A plastic feed-through in a switch's front panel needs a conducting core that joins an outside neutral wire of up to 10 mm² to an inside 0.75 mm² wire with a ferrule; it carries measuring current and, for moments, what the surge protection sheds to the neutral. The core slides in from the rear into a pocket 7.2 mm wide, 10.2 mm high and 38 mm deep. From the pocket's front end and its centreline, the outside wire enters through a 5.2 mm throat 1.5 mm below the line, and two tool wells 4.2 mm across come down from above at 4 and 32 mm. The outside wire may be pulled with 90 N, the air is dry and indoor, both wires must be changeable with hand tools, and we use 2,000 cores a year.

Screw clamps suit both wires and need no special tool. The core is sawn from 7 × 10 mm flat brass, 36 mm long, then drilled and tapped. Free-cutting brass conducts well, takes a clean thread, and in this section needs no milling. It is nickel plated.

Each end has a 5.3 mm bore, 10 mm deep, with a 6.3 mm countersink that gathers the strands. The bores are blind, so neither wire can push into the other's clamp.

They lie 1.5 mm below the middle, in line with the throat. This leaves 0.85 mm of brass at the sides and underneath, and 3.85 mm above for the M4 thread, or five turns at 0.7 mm pitch. A central bore would leave 2.35 mm, only three turns.

The threads stand 4 mm from each end, under the wells. Their set screws, M4 × 10, reach up into the wells and so keep the core from sliding back out; on a 1.5 mm ferrule they stand 2.35 mm above the brass. The 90 N pull draws the core against the pocket's front end, where the plastic takes it.

CAD program (OpenSCAD, mm):

```openscad
// Neutral tunnel. A countersunk bore for a wire at each end, and an M4 thread into each bore.
// The origin is the core's middle, 18 mm behind the pocket's front end; y runs to the rear, z up.

$fn = 96;

SIDES = [-1, 1];
RIB_ROOT = 0.5;
TUNNEL_W = 7;
TUNNEL_L = 36;
TUNNEL_H = 10;
// bore for gauge B5 of IEC 60947-1; BORE_Z and CLAMP_Y are from the core's middle
BORE_D = 5.3;
BORE_MOUTH = 6.3;
BORE_L = 10;
BORE_Z = -1.5;
CLAMP_Y = 14;
CLAMP_D = 4;
eps = 0.01;

// A countersunk bore with a drill point, down from its mouth at z = 0
module bore() {
    rotate_extrude()
        polygon([
            [0, -BORE_L - 0.3 * BORE_D],
            [BORE_D / 2, -BORE_L],
            [BORE_D / 2, -(BORE_MOUTH - BORE_D) / 2],
            [BORE_MOUTH / 2, 0],
            [BORE_MOUTH / 2, eps],
            [0, eps]
        ]);
}

module tunnel() {
    difference() {
        rotate([90, 0, 0])
            linear_extrude(TUNNEL_L, center = true)
                offset(r = RIB_ROOT) offset(delta = -RIB_ROOT)
                    square([TUNNEL_W, TUNNEL_H], center = true);

        for (s = SIDES) {
            translate([0, s * TUNNEL_L / 2, BORE_Z])
                rotate([-90 * s, 0, 0])
                    bore();
            translate([0, s * CLAMP_Y, BORE_Z])
                cylinder(d = CLAMP_D, h = TUNNEL_H / 2 - BORE_Z + eps);
        }
    }
}

tunnel();
```
